- Turns a toy motor's upright drive through 90° and passes it on. Reduction 30:8 in, then 8:32 out.
- Datum: gear axis z; z = 0 is the motor's axis.
- Motor pinion: acetal, 8 teeth, module 0.5, 20°, shifted +0.5, 5.4 mm across the tips. Its axis crosses the gear's at right angles, and it spans 3.8 to 11.3 mm from it.
- Next gear: acetal, 32 teeth, shifted −0.5, centre 10 mm away, from z = 3.1 to 5.3. Its own pinion, 5.4 mm across, starts at z = −1.1.
- Runs on a fixed 2 mm steel pin, between boss faces at z = −4.6 and 6.0.
- Up to 2,500 rpm; 2.5 mN·m at worst, when a child pushes the toy.
- Greased once for life.
- 200,000 a year.

Both mating gears are acetal, so this one is nylon, PA6: unlike plastics run together with less wear. One moulding carries both sets of teeth, which keeps them true to each other and saves a joint.

The 30 crown teeth lie between radii of 7.2 and 8.2 mm, on a disc 1.2 mm thick. Their flanks change with the radius as the pinion's rolling does. The tips stop at z = −1.68, which clears the next gear's pinion by about 0.6 mm.

The motor pushes the crown away from itself. A hub at the back therefore runs on the boss at z = −4.6 and sets the depth of mesh. The far end stops at 5.8 mm, which leaves 0.2 mm of play.

The shaft between the teeth passes the pinion's end with 1 mm to spare. At 2.5 mN·m the 8-tooth end sees 1.25 N, about 4 MPa. The bore is 2.1 mm. The gate lies in a pit in the back, so its mark touches nothing.

The part in CadQuery (millimetres):

```python
"""Crown gear."""

import math
import cadquery as cq

DRAFT = 1
LEAD_IN, LEAD_IN_ANGLE = 0.45, 30  # at the mouth of a bore
GATE_PIT_D, GATE_PIT_DEEP = 2.2, 0.5  # the mark of a pin gate lies in it, clear of all that runs
MODULE = 0.5
PINION = 8
CROWN_TEETH = 30
SHIFT = 0.5
BACKLASH = 0.09  # it comes off the wheels' teeth
PINION_ROOT_R, PINION_TIP_R, CROWN_RADII = 1.5, 2.7, (7.2, 7.7, 8.2)
CROWN_TIP_W, CROWN_ROOT_W, CROWN_DISC_T, CROWN_BACK = -1.68, -2.85, 1.2, -4.6  # the crown's hub lies on its thrust boss, where the teeth push it
GEAR_FRONT = 5.8
GEAR_BORE = 2.1
GEAR_GATE = (3.8, 0)


def post(spot, start, end, d, draft):
    """A round post, d across at start, that widens toward end by draft."""
    long = abs(end - start)
    way = cq.Vector(0, 0, math.copysign(1, end - start))
    cone = cq.Solid.makeCone(d / 2, d / 2 + long * math.tan(math.radians(draft)), long, cq.Vector(*spot, start), way)
    return cq.Workplane(obj=cone)


def lead_in(spot, mouth, way, d):
    """The cone at the mouth of a bore that runs from there along z (way = 1) or against it (-1)."""
    return post(spot, mouth + way * LEAD_IN, mouth - way * 0.1, d, LEAD_IN_ANGLE)


def gate_pit(spot, face, way=-1):
    return post(spot, face + way * GATE_PIT_DEEP, face - way * 0.1, GATE_PIT_D - 0.4, 20)


def half_tooth(r):
    """Half the angle that an involute pinion tooth of 20 degrees takes up at radius r."""
    pressure = math.radians(20)
    here = math.acos(min(MODULE * PINION / 2 * math.cos(pressure) / r, 1))
    return (math.pi / 2 + 2 * SHIFT * math.tan(pressure)) / PINION + math.tan(pressure) - pressure - math.tan(here) + here


def pinion(start, end):
    """A pinion with a tooth on +x."""
    root, tip = PINION_ROOT_R, PINION_TIP_R
    base = MODULE * PINION / 2 * math.cos(math.radians(20))
    middle = (base + tip) / 2

    def point(r, k, side):
        angle = 2 * math.pi * k / PINION + side * half_tooth(r)
        return r * math.cos(angle), r * math.sin(angle)

    profile = cq.Workplane("XY", origin=(0, 0, start)).moveTo(*point(root, 0, -1))
    for k in range(PINION):
        profile = (
            profile.lineTo(*point(base, k, -1))
            .threePointArc(point(middle, k, -1), point(tip, k, -1))
            .lineTo(*point(tip, k, 1))
            .threePointArc(point(middle, k, 1), point(base, k, 1))
            .lineTo(*point(root, k, 1))
        )
        if k < PINION - 1:
            profile = profile.lineTo(*point(root, k + 1, -1))
    return profile.close().extrude(end - start)


def crown_tooth():
    """A face-gear tooth: at each radius the rack tooth that the pinion rolls on there."""
    sections = []
    for r in CROWN_RADII:
        rolling = r * PINION / CROWN_TEETH
        slope = math.tan(math.acos(MODULE * CROWN_TEETH / 2 * math.cos(math.radians(20)) / r))
        half = math.pi * r / CROWN_TEETH - rolling * half_tooth(rolling) - BACKLASH / 2
        (low, z0), (high, z1) = [(half - (w + rolling) * slope, w) for w in (CROWN_ROOT_W - 0.05, CROWN_TIP_W)]
        corners = [(r, -low, z0), (r, low, z0), (r, high, z1), (r, -high, z1)]
        sections.append(cq.Wire.makePolygon([cq.Vector(*p) for p in corners], close=True))
    return cq.Solid.makeLoft(sections)


centre, back = (0, 0), CROWN_ROOT_W - CROWN_DISC_T

disc = cq.Workplane("XY", origin=(0, 0, back)).circle(CROWN_RADII[-1] + 0.1).extrude(CROWN_DISC_T)
hub = cq.Workplane("XY", origin=(0, 0, CROWN_BACK)).circle(4.4 / 2).extrude(back - CROWN_BACK)

tooth = crown_tooth()
teeth = cq.Workplane("XY").polarArray(0, 0, 360, CROWN_TEETH).eachpoint(lambda loc: tooth.moved(loc))

bore = cq.Workplane("XY", origin=(0, 0, CROWN_BACK - 1)).circle(GEAR_BORE / 2).extrude(GEAR_FRONT - CROWN_BACK + 2)

result = (
    disc.union(hub)
    .union(teeth)
    .union(post(centre, 2.2, CROWN_ROOT_W, 2 * PINION_TIP_R + 0.1, DRAFT))
    .union(pinion(2.2, GEAR_FRONT))
    .cut(bore)
    .cut(lead_in(centre, CROWN_BACK, 1, GEAR_BORE))
    .cut(gate_pit(GEAR_GATE, back, 1))
)
```
